Design the mount for the tail of a linear servo that bends a robot finger's knuckle. The servo stands behind a 4 mm aluminium palm plate and rocks slightly as it works.

Datum: the tail pin's axis, which lies across the palm. x points along the servo toward the knuckle.

- Servo eye: 5.6 mm wide, outer radius 2.75 mm. It runs on a 2.97 mm pin with an M2 end, its length cut to suit.
- Servo case: begins 3.9 mm along x near the axis. Farther than 5 mm behind the axis, away from the palm, it begins at 2.7 mm.
- Palm: the seat lies 5.3 mm in front of the axis, at the bottom of a recess 2 mm deep that can be cut to any outline. Screws can come only from the palm's front.
- The next finger's servo stands 21.5 mm away.
- Load: 50 N both ways along x.
- The servo should be pinned on the bench, before it goes to the palm.
- 400 a year.

The load is small but sits 5.3 mm off the seat, and there is room for only a small block. I mill it from 6061-T6, 13.5 × 9.5 × 8.3 mm.

A 6 mm slot, open toward the knuckle, takes the eye, and a 2 mm wall at its closed end joins the cheeks. The thin cheek is 2 mm with a reamed 3 mm hole. The other is 5.5 mm thick, because it holds two threads: M2 for the pin's end and M2.5 for the mounting screw. They cross with about 1.5 mm between them.

One screw is enough because the block's foot stands in the palm's recess, which stops it sliding or turning. Against tipping, 50 N × 5.3 mm over the 2.4 mm from screw to the seat's chamfered edge is about 110 N, which an M2.5 screw carries.

The block ends 3 mm past the pin, so the case clears it. Its R1.6 corners let an end mill cut a recess to match.

The model, in build123d:

```python
"""Servo anchor. A fork for the servo's tail; the pin passes its thin cheek and screws into the thick one."""

from build123d import *

M2 = 2
M25 = 2.5
LEAD_IN = 0.3
THIN_LEAD_IN = 0.2
INNER_GAP = 6
PIN_HOLE = 3
EYE_SLOT = INNER_GAP
CHEEK_T = 2
ANCHOR_RISE = 5.3
ANCHOR_FROM, ANCHOR_TO, ANCHOR_THICK, ANCHOR_THIN = -6.5, 3, -8.5, EYE_SLOT / 2 + CHEEK_T
ANCHOR_SLOT, ANCHOR_SCREW = 4.5, (-3.8, -5.7)
POCKET_R = 1.6


def turned(*profile):
    """A solid round Z, from (diameter, z) along its outline."""
    with BuildPart() as part:
        with BuildSketch(Plane.XZ):
            Polygon(*[(d / 2, z) for d, z in profile], align=None)
        revolve(axis=Axis.Z)
    return part.part


def reaming(d, length, at, along, first=THIN_LEAD_IN, last=THIN_LEAD_IN):
    """The room of a reamed hole with a lead-in at its first and last mouth."""
    mouth = [(d + 2 * last, length)] if last else []
    return Plane(at, z_dir=along).location * turned((0, 0), (d + 2 * first, 0), (d, first), (d, length - last), *mouth, (0, length))


def bore(d, depth, at, along):
    return Solid.make_cylinder(d / 2, depth, Plane(at, z_dir=along))


def anchor_outline():
    with BuildSketch(Plane.XZ.offset(-ANCHOR_RISE)) as outline:
        with Locations(((ANCHOR_FROM + ANCHOR_TO) / 2, (ANCHOR_THICK + ANCHOR_THIN) / 2)):
            RectangleRounded(ANCHOR_TO - ANCHOR_FROM, ANCHOR_THIN - ANCHOR_THICK, POCKET_R)
        with Locations((-ANCHOR_SLOT, 0)):
            RectangleRounded(3 * ANCHOR_SLOT, EYE_SLOT, POCKET_R + 0.1, align=(Align.MIN, Align.CENTER), mode=Mode.SUBTRACT)
    return outline.sketch


outline, pin = anchor_outline(), reaming(PIN_HOLE, CHEEK_T, (0, 0, ANCHOR_THIN), (0, 0, -1), LEAD_IN, 0)
with BuildPart() as anchor:
    extrude(outline, amount=ANCHOR_RISE + ANCHOR_TO)
    chamfer(anchor.faces().filter_by(Plane.XZ).edges(), LEAD_IN)
    add([pin, bore(M2, -ANCHOR_THICK, (0, 0, 0), (0, 0, -1)),
         bore(M25, ANCHOR_RISE + ANCHOR_TO, (ANCHOR_SCREW[0], ANCHOR_RISE, ANCHOR_SCREW[1]), (0, -1, 0))], mode=Mode.SUBTRACT)

result = anchor.part
```
